Datum: centre of the chassis rim, x forward.

- Closes the top of a robot's pressurised electronics chassis and carries a winch.
- Rim: 516 × 350 mm outside, 22 mm wide, with twelve M5 threads. They lie at x = 0, ±123.5 and ±247 with y = ±164, and at x = ±247 with y = 0.
- Gasket: 1.25 mm thick when squeezed.
- Side boxes: stand against both long sides of the rim, from x = −94 to 226 on the left and right alike, and reach 6 mm above it.
- Winch: stands on a 112 × 80 mm block centred at (−166, −112). Its M6 threads open downward at x = −200 and −130, y = −134 and −90. Air enters it at (−165, −112), through a flow switch that screws into the lid from below by an M5 stud 4 mm long.
- Winch line: pulls 570 N steadily, and up to 1130 N at the motor's peak, in any level direction, 90 mm above the rim.
- Inside pressure: up to 850 Pa.
- Room: a camera boom sweeps 11 mm above the rim.
- One a year.

Air pressure lifts the lid with only 850 Pa × 0.18 m², about 150 N. The winch loads it more: 1130 N × 84 mm above the lid is 95 N m. For a sideways pull, the screw rows are 44 mm apart, which makes some 1080 N on each of two screws. If a strip of plate only as wide as the block, 112 mm, carried all 95 N m, it would be stressed to some 225 MPa, below the 275 MPa or so at which 6061-T6 yields. For a pull forward or back, the strip is only 80 mm wide. Held at the rim's inner edges, 14 mm behind the block and 346 mm ahead of it, it has to carry 70 N m at most, which makes some 230 MPa. On one side the winch's block ends 1 mm from the inner edge of the rim, so part of that load goes straight into the frame.

A flat 4.76 mm 6061-T6 plate does the job without ribs and keeps the gasket pressed between screws at most 164 mm apart. It is as long as the rim, but only 349 mm wide, 0.5 mm less on each side. The rim's full 350 mm would exactly fill the space between the side boxes, where a lid cut slightly over size would jam. The rim screws are countersunk, which leaves the full 5 mm under the boom.

Four 6.6 mm holes pass the winch's screws from below, and an M5 thread, drawn as a plain 5 mm hole, holds the flow switch through which it gets air. The plate is laser-cut, tapped and countersunk, with no bending, so it stays flat for the gasket.

CAD program (FreeCAD, mm):

```python
"""Lid. x is forward and z is up; the centre of the chassis rim's top lies at x = -76, y = 0, z = 523.99. The 5 mm hole stands for an M5 thread."""

import FreeCAD as App
import Part
from FreeCAD import Vector

PLATE = 4.76
HULL_Y = 175
SIDE_GAP = 0.5  # between the lid and each side box
CHASSIS_REAR, CHASSIS_FRONT, LID_Z = -334, 182, 530
RIM_W = 22
WINCH_Y = -112
WINCH_SCREWS = [(x, WINCH_Y + y) for x in (-276, -206) for y in (-22, 22)]
WINCH_AIR_X = -241
METRIC = {3: (0.5, 2.5, 3.4, 6.5), 4: (0.7, 3.3, 4.5, 8), 5: (0.8, 4.2, 5.5, 10), 6: (1, 5, 6.6, 11), 8: (1.25, 6.8, 9, 15), 10: (1.5, 8.5, 11, 18)}


def holes(shape, points, d, depth):
    return shape.cut([Part.makeCylinder(d / 2, depth, Vector(x, y, LID_Z - depth)) for x, y in points])


def cleared(shape, points, m, depth):
    return holes(shape, points, METRIC[m][2], depth)


def mouths(shape, points, d, size):
    return shape.cut([Part.makeCone(d / 2, d / 2 + size, size, Vector(x, y, LID_Z - size)) for x, y in points])


def countersunk(shape, points, m, depth):
    shape = cleared(shape, points, m, depth)
    return mouths(shape, points, METRIC[m][2], (2.24 * m - METRIC[m][2]) / 2)


def panel(x, y, r, z, thickness):
    """A plate with rounded corners and its top at z."""
    plate = Part.makeBox(x[1] - x[0], y[1] - y[0], thickness, Vector(x[0], y[0], z - thickness))
    return plate.makeFillet(r, [e for e in plate.Edges if e.BoundBox.ZLength > thickness / 2])


def both(half):
    return (-half, half)


LID_SCREWS = [(CHASSIS_REAR + RIM_W / 2 + (CHASSIS_FRONT - CHASSIS_REAR - RIM_W) * i / 4, (HULL_Y - RIM_W / 2) * (j - 1))
              for i in range(5) for j in range(3) if i in (0, 4) or j != 1]

lid = panel((CHASSIS_REAR, CHASSIS_FRONT), both(HULL_Y - SIDE_GAP), 3, LID_Z, PLATE)
lid = countersunk(lid, LID_SCREWS, 5, PLATE)
lid = cleared(lid, WINCH_SCREWS, 6, PLATE)
lid = holes(lid, [(WINCH_AIR_X, WINCH_Y)], 5, PLATE)

result = lid
Part.show(result)
```
